Design the upper half of a small centrifugal pump that drives a pool robot by its jet; two a robot, 120,000 a year. Datum: the shaft's axis and the top of the pump base's rim, z up, jet toward +x. The impeller is 38 mm across, its blades lie at z 1.8 to 10.8, its back plate ends at 12.8, and it turns anticlockwise from above. It moves 84 L/min at about 0.1 bar. The base has a raised floor, 0.8 mm high, cut to your chamber's outline, and 2.9 mm screws at (-36, 0), (3, 32) and (8, -40). The water leaves through a slotted wall that slopes at 46°: its back is at x 49 at z 0, and x 29.7 at z 20. Between the slots, vanes stand out 3.2 mm behind that back, from x 30.4 and z 3.8 on. The slots span 56.6 mm, centred on y -9. From x 19 outward a shelf hangs at z 22.6. The water is already filtered.

I gather the water in a round chamber set off the shaft's axis, which acts as a simple spiral. Its radius is 28.5 mm about (-2, -4.5), so the gap round the impeller runs from 4.6 to 14.4 mm. The tongue, at (21.2, 12.1), stands 5.4 mm off the impeller's rim.

A duct 57.2 mm wide leads straight to the slots. Inside, the roof is 20.2 mm over the rim, so above the raised floor the duct has about 1,110 mm² and the water moves at only 1.3 m/s before the slots speed it up. The outside ends at 22.4 mm, just under the shelf.

The mouth is cut at the wall's own 46° and stops 0.35 mm short of it, so little water escapes and the parts don't fight each other.

It sits in the dark in clean water, so ABS is enough. Walls are 2.2 mm with 0.7° of draft. The mould's halves shut off on each other across the sloping mouth, which saves a slide. Three ears, 2.4 mm thick, take the screws.

CAD program (OpenSCAD, mm):

```openscad
// Pump casing. x and y run from the shaft's axis; the top of the base's rim lies at z = 130.2.

$fn = 192;
eps = 0.01;

WALL = 2.8;
HINGE_X = 65.5;
HINGE_Z = 158.6;
FLAP_SLOPE = 46;
MOTOR_AT = [40, 9];
PUMP_Z = 128.2;
PUMP_ROOF = 150.4;
PUMP_WALL = 2.2;
VOLUTE_AT = [-2, -4.5];
VOLUTE_R = 28.5;
TONGUE = [20, 11];
DUCT_X = 29;
DUCT_HALF = 28.6;
PUMP_SCREWS = [[-36, 0], [3, 32], [8, -40]];
PUMP_EARS = 4.4;
CLEAR_S = 3.2;
DRAFT = 0.7;

// A side profile (x, z) drawn out to +-half.
module across(points, half)
    rotate([90, 0, 0])
        linear_extrude(2 * half, center = true)
            polygon(points);

// x (from the robot's middle) and z of a point by the slotted wall: down its slope from the hinge
// of the flap that covers it, and out from its outer face.
function flap_point(down, out) =
    let (c = cos(FLAP_SLOPE), s = sin(FLAP_SLOPE))
    [HINGE_X + down * c + out * s, HINGE_Z - down * s + out * c];

// The duct of the spiral chamber, seen from above.
function duct(grow) =
    let (
        far = 52,
        right = -MOTOR_AT[1] - DUCT_HALF - grow,
        left = -MOTOR_AT[1] + DUCT_HALF + grow
    )
    [
        [VOLUTE_AT[0], VOLUTE_AT[1] - VOLUTE_R + 0.5 - grow],
        [DUCT_X - 0.1 * grow, right],
        [far, right],
        [far, left],
        [DUCT_X - 0.4 * grow, left],
        [TONGUE[0] - 0.7 * grow, TONGUE[1] + 0.7 * grow]
    ];

// Where the line from p, inside the chamber's circle, toward q leaves that circle.
function rim_point(p, q, r) =
    let (u = (q - p) / norm(q - p), w = p - VOLUTE_AT, b = w * u)
    p + u * (sqrt(b * b - w * w + r * r) - b);

// The rounded inner corner between the chamber's circle and the duct's flank from p to q;
// side is 1 if the duct lies left of that flank, -1 if right.
module inner_corner(p, q, side, r, h, lean) {
    reach = 2;
    at = rim_point(p, q, r);
    u = (q - p) / norm(q - p);
    translate([at[0], at[1], 0])
        difference() {
            linear_extrude(h)
                polygon([[0, 0], reach * side * [-u[1], u[0]], reach * (VOLUTE_AT - at) / r]);
            translate([0, 0, -eps])
                cylinder(h = h + 2 * eps, r1 = 0, r2 = lean, $fn = 48);
        }
}

// All beyond the duct's mouth, which stops 0.35 mm short of the slotted wall's back.
module past_mouth() {
    a = flap_point(-10, -WALL - 0.35);
    b = flap_point(60, -WALL - 0.35);
    across([[a[0] - MOTOR_AT[0], a[1]], [b[0] - MOTOR_AT[0], b[1]], [80, b[1]], [80, a[1]]], 60);
}

module pump_ears()
    for (p = PUMP_SCREWS)
        translate(p)
            rotate(atan2(p[1], p[0]))
                hull()
                    for (x = [-8, 0])
                        translate([x, 0]) circle(d = 8);

// The spiral chamber and its duct, with flanks that lean in toward the roof.
module casing_form(depth, below = 0) {
    grow = PUMP_WALL - depth;
    r = VOLUTE_R + grow;
    rise = PUMP_ROOF + PUMP_WALL - depth - PUMP_Z - 2;
    lean = rise * tan(DRAFT);
    h = rise + below;
    plan = duct(grow);

    translate([0, 0, PUMP_Z + 2 - below]) {
        translate([VOLUTE_AT[0], VOLUTE_AT[1], 0])
            cylinder(h = h, r1 = r, r2 = r - lean);
        hull() {
            linear_extrude(eps) polygon(plan);
            translate([0, 0, h - eps])
                linear_extrude(eps) offset(delta = -lean) polygon(plan);
        }
        inner_corner(plan[0], plan[1], 1, r, h, lean);
        inner_corner(plan[5], plan[4], -1, r, h, lean);
    }
}

difference() {
    union() {
        casing_form(0);
        translate([0, 0, PUMP_Z + 2])
            linear_extrude(PUMP_EARS - 2)
                difference() {
                    pump_ears();
                    for (p = PUMP_SCREWS)
                        translate(p) circle(d = CLEAR_S);
                }
    }
    casing_form(PUMP_WALL, below = eps);
    past_mouth();
}
```
